On each of five shafts in a vehicle, this piece holds the inner rings of two 6206 ball bearings 36 mm apart, face to face, and passes the clamping force of a shaft nut from one ring to the other; 300 are needed a year. The shaft is 30 mm in diameter, the inner rings are about 40 mm across at their faces, and a separate sleeve of 54 mm bore keeps the outer rings the same 36 mm apart. It turns with the shaft in a sealed housing and carries no load but the clamp.

Only the length and the squareness of the ends matter here, because any difference from the outer sleeve loads the bearings against each other. I turn the piece from hollow bar, part it off and face it to 36 mm. Free-cutting steel is enough, as the load is plain compression and the housing is sealed.

The outside is 38 mm, so the ends press on the inner rings alone and stay 8 mm clear of the outer sleeve. The bore is 30.2 mm: it slides over the shaft with 0.1 mm a side and leaves the centring to the bearings.

All four edges have 0.5 mm chamfers, which keep burrs off the ring faces. The flat that remains is 2.9 mm wide, about 311 mm², so each 10 kN of clamp gives 32 MPa.

The model, in OpenSCAD:

```openscad
// Bearing spacer.

$fn = 96;

BEARING_BORE = 30;
TRACK_D = 38;
SPACER_L = 36;

SPACER_BORE = BEARING_BORE + 0.2;
SPACER_OUTSIDE = [[TRACK_D - 1, 0], [TRACK_D, 0.5], [TRACK_D, SPACER_L - 0.5], [TRACK_D - 1, SPACER_L]];
SPACER_INSIDE = [[SPACER_BORE + 1, 0], [SPACER_BORE, 0.5], [SPACER_BORE, SPACER_L - 0.5], [SPACER_BORE + 1, SPACER_L]];

// The section of a round piece, from [diameter, z] along its outside and its bore, both with z rising.
module half_section(outside, inside) {
    polygon([
        for (p = outside) [p[0] / 2, p[1]],
        for (i = [len(inside) - 1 : -1 : 0]) [inside[i][0] / 2, inside[i][1]]
    ]);
}

rotate_extrude()
    half_section(SPACER_OUTSIDE, SPACER_INSIDE);
```
